This arm carries one rotor and its motor on a toy quadcopter, and folds 120° by hand about an upright post, 5 mm thick at its top and drafted 0.6°; 800,000 are needed a year. Measured from the fold axis and the floor it turns on (x outward, z up), a collar over the post leaves 7.7 mm of height, stop walls meet its flanks 5.7 mm from the centre line (at x 2 to 4 on one side when open, at x 14 on the other when folded; two corners fold to the left and two to the right, which swaps the sides), an 8.5 × 20 mm motor with a 4.6 mm pinion on its shaft hangs with its upper end at x 26.7, z 4.7, and two 4 mm flanged bushes at x 38.5 seat at z −1.6 and z 5.9, below a 20.5 mm gear and a cap that seats at z 10.2. A motor cover is screwed on from below at x 37, y ±7.4 with 1.4 mm screws and shuts the arm's underside from x 5.2 outward with an 8.7 mm wide tongue, a 5.6 × 1.9 mm lead plug must pass out at the hub, and the rotor lifts with 0.6 N.

Motor, bushes, hinge and lead all meet in this piece, so I mould it in ABS as one downward-open channel with 1.1 mm walls. The lead lies inside, and a 4.1 × 6.6 mm window beside the post lets its plug out.

The post runs in a 5.2 mm bore, tapered for draft like the post. Three webs tie its sleeve to the hub; two of them stand behind the faces that strike the open stops, one for each way of folding. The folded arm strikes with its other flank at x 14, where no web stands: the 1.1 mm wall can give 0.25 mm there before it rests on the cover's tongue. Thrust bends the arm with only 0.6 × 38.5 = 23 N mm.

The pod is 23.8 mm across, which leaves at least 0.45 mm round the gear. Its deck is 1.2 mm thick, with a tube below it that sets the two bush seats 7.5 mm apart to steady the rotor. The seats are 3.97 mm for the bushes and 8.42 mm for the motor, so both are held by a light press. Two blind bosses take the cover's screws.

CAD program (CadQuery, mm):

```python
"""Arm. x runs outward from the fold axis; z is the craft's height, with the floor that the arm turns on at z 25.1."""

import math
import cadquery as cq

DRAFT, RIB_DRAFT = 1.0, 0.6
SMALL_PILOT = 1.1
ARM_LENGTH = 38.5
SEAM = 33
SHOULDER_FLOOR = 25.1
POST_D = 5
HINGE_PLAY = 0.2
END_PLAY = 0.1
RIB = 1.2
ARM_WALL = 1.1
ARM_WIDTH = 11.4
HUB_D = 11.6
SLEEVE_D = 7.4
HUB_WEBS = [(55, 6.2), (180, 5.4), (-55, 6.2)]  # heading and reach
ARM_BOTTOM, ARM_TOP = SHOULDER_FLOOR + END_PLAY, SEAM - 2 * END_PLAY
POD_D, POD_TOP, DECK, DECK_TOP = 23.8, 35.3, 29.8, 31
HOOD_D = 8.3
HOOD_BORE = 6
CAP_SPIGOT = 0.8
CAP_KEY = 2
LEAD_WINDOW = (3.9, 8, 3.3)  # from, to, half width; the motor's plug of 5.6 x 1.9 passes
SEAT_GRIP, BUSH_GRIP = 0.08, 0.03  # interference of the motor's and the bushes' seats, under 1 % of each
TUBE_D, TUBE_END = 6.8, 23.5
COVER_SCREW_AT = (37, 7.4)
COVER_BOSS_D = 3.3
MOTOR_D = 8.5
MODULE = 0.4
PINION_TEETH = 9
GEAR_TEETH = 50
MESH = MODULE * (PINION_TEETH + GEAR_TEETH) / 2
MOTOR_X = ARM_LENGTH - MESH
BUSH_D = 4
BUSH_LENGTH = 2.5


def pair(x, y):
    return [(x, -y), (x, y)]


def lean(height, draft=DRAFT):
    return abs(height) * math.tan(math.radians(draft))


def cone(at, d, z0, z1, draft=DRAFT):
    solid = cq.Solid.makeCone(d / 2, d / 2 - lean(z1 - z0, draft), z1 - z0, cq.Vector(*at, z0), cq.Vector(0, 0, 1))
    return cq.Workplane(obj=solid)


def slab(xs, width, z0, z1, draft=DRAFT):
    length, by = xs[1] - xs[0], lean(z1 - z0, draft)
    return (
        cq.Workplane("XY", origin=(sum(xs) / 2, 0, z0))
        .rect(length, width)
        .workplane(offset=z1 - z0)
        .rect(length - 2 * by, width - 2 * by)
        .loft(ruled=True)
    )


def block(xs, width, z0, z1):
    return cq.Workplane("XY", origin=(xs[0], 0, z0)).box(xs[1] - xs[0], width, z1 - z0, centered=(False, True, False))


def turned(profile, at=(0, 0)):
    """A profile of (radius, z) revolved about an upright axis."""
    return cq.Workplane("XZ", origin=(*at, 0)).polyline(profile).close().revolve(360, (0, 0), (0, 1))


def pilot(at, d, mouth, end):
    """A blind hole for a self-tapping screw, with its lead-in."""
    r = d / 2 + 0.02
    return turned([(0, mouth), (r + 0.2, mouth), (r, mouth + 0.3), (r - lean(end - mouth, RIB_DRAFT), end), (0, end)], at)


POD_AT, MOTOR_AT = (ARM_LENGTH, 0), (MOTOR_X, 0)


def arm_skin(wall=0.0):
    low, wider = ARM_BOTTOM - bool(wall), 2 * lean(bool(wall))
    deck = DECK if wall else DECK_TOP
    return (
        cone((0, 0), HUB_D - 2 * wall + wider, low, ARM_TOP - wall)
        .union(slab((0, ARM_LENGTH - 4), ARM_WIDTH - 2 * wall + wider, low, ARM_TOP - wall))
        .union(cone(POD_AT, POD_D - 2 * wall + wider, low, deck if wall else POD_TOP))
        .cut(cone(POD_AT, POD_D - 2 * ARM_WALL - 0.2 + 2 * wall, deck, POD_TOP + 1, -DRAFT))
    )


def post_bore():
    r = (POST_D + HINGE_PLAY) / 2
    mouth = r + lean(ARM_TOP - ARM_BOTTOM, RIB_DRAFT)
    return turned([(0, ARM_BOTTOM), (mouth + 0.3, ARM_BOTTOM), (mouth, ARM_BOTTOM + 0.3), (r, ARM_TOP), (0, ARM_TOP)])


def bush_seat(mouth, way):
    r = (BUSH_D - BUSH_GRIP) / 2
    middle = (DECK_TOP - TUBE_END) / 2
    profile = [(0, 0), (r + 0.25, 0), (r, 0.3), (r, BUSH_LENGTH + 0.2), (r - 0.5, middle), (0, middle)]
    return turned([(x, mouth + way * depth) for x, depth in profile], POD_AT)


arm = arm_skin().cut(arm_skin(ARM_WALL))

# Sleeve on the fold post with its three webs, two of them behind the faces that meet the open stops (one for each way of folding), and the lead window
arm = arm.union(cone((0, 0), SLEEVE_D, ARM_BOTTOM, ARM_TOP - ARM_WALL, -RIB_DRAFT))
for turn, reach in HUB_WEBS:
    web = slab((SLEEVE_D / 2 - 0.5, reach), RIB, ARM_BOTTOM, ARM_TOP - ARM_WALL / 2, -RIB_DRAFT)
    arm = arm.union(web.rotate((0, 0, 0), (0, 0, 1), turn))
lead_window = block(LEAD_WINDOW[:2], 2 * LEAD_WINDOW[2], ARM_TOP - ARM_WALL, ARM_TOP).edges("|Z").fillet(0.8)
arm = arm.cut(post_bore()).cut(lead_window)

# Motor seat for an 8.5 x 20 can, the wall round the pinion, and the notch that clocks the cap
motor_wall = (
    cone(MOTOR_AT, MOTOR_D + 2.5, ARM_BOTTOM, ARM_TOP - 0.5, -RIB_DRAFT)
    .union(cone(MOTOR_AT, HOOD_D, DECK, POD_TOP))
    .cut(cone(POD_AT, POD_D - 2 * ARM_WALL - 0.2, DECK_TOP, POD_TOP + 1, -DRAFT))
)
seat_r = (MOTOR_D - SEAT_GRIP) / 2
motor_seat = turned(
    [(0, ARM_BOTTOM), (MOTOR_D / 2 + 0.2, ARM_BOTTOM), (seat_r, DECK - 2.9), (seat_r, DECK), (0, DECK)], MOTOR_AT
)
pinion_room = cone(MOTOR_AT, HOOD_BORE, DECK, POD_TOP + 1)
cap_notch = block((ARM_LENGTH, ARM_LENGTH + POD_D), CAP_KEY + 0.1, POD_TOP - CAP_SPIGOT - 0.05, POD_TOP)
arm = arm.union(motor_wall).cut(motor_seat).cut(pinion_room).cut(cap_notch)

# Tube for the bushes and bosses for the cover's screws
arm = arm.union(cone(POD_AT, TUBE_D, TUBE_END, DECK, -RIB_DRAFT))
for at in pair(*COVER_SCREW_AT):
    arm = arm.union(cone(at, COVER_BOSS_D, ARM_BOTTOM, DECK, -RIB_DRAFT))
arm = arm.cut(bush_seat(TUBE_END, 1)).cut(bush_seat(DECK_TOP, -1))
for at in pair(*COVER_SCREW_AT):
    arm = arm.cut(pilot(at, SMALL_PILOT, ARM_BOTTOM, DECK))

result = arm
```
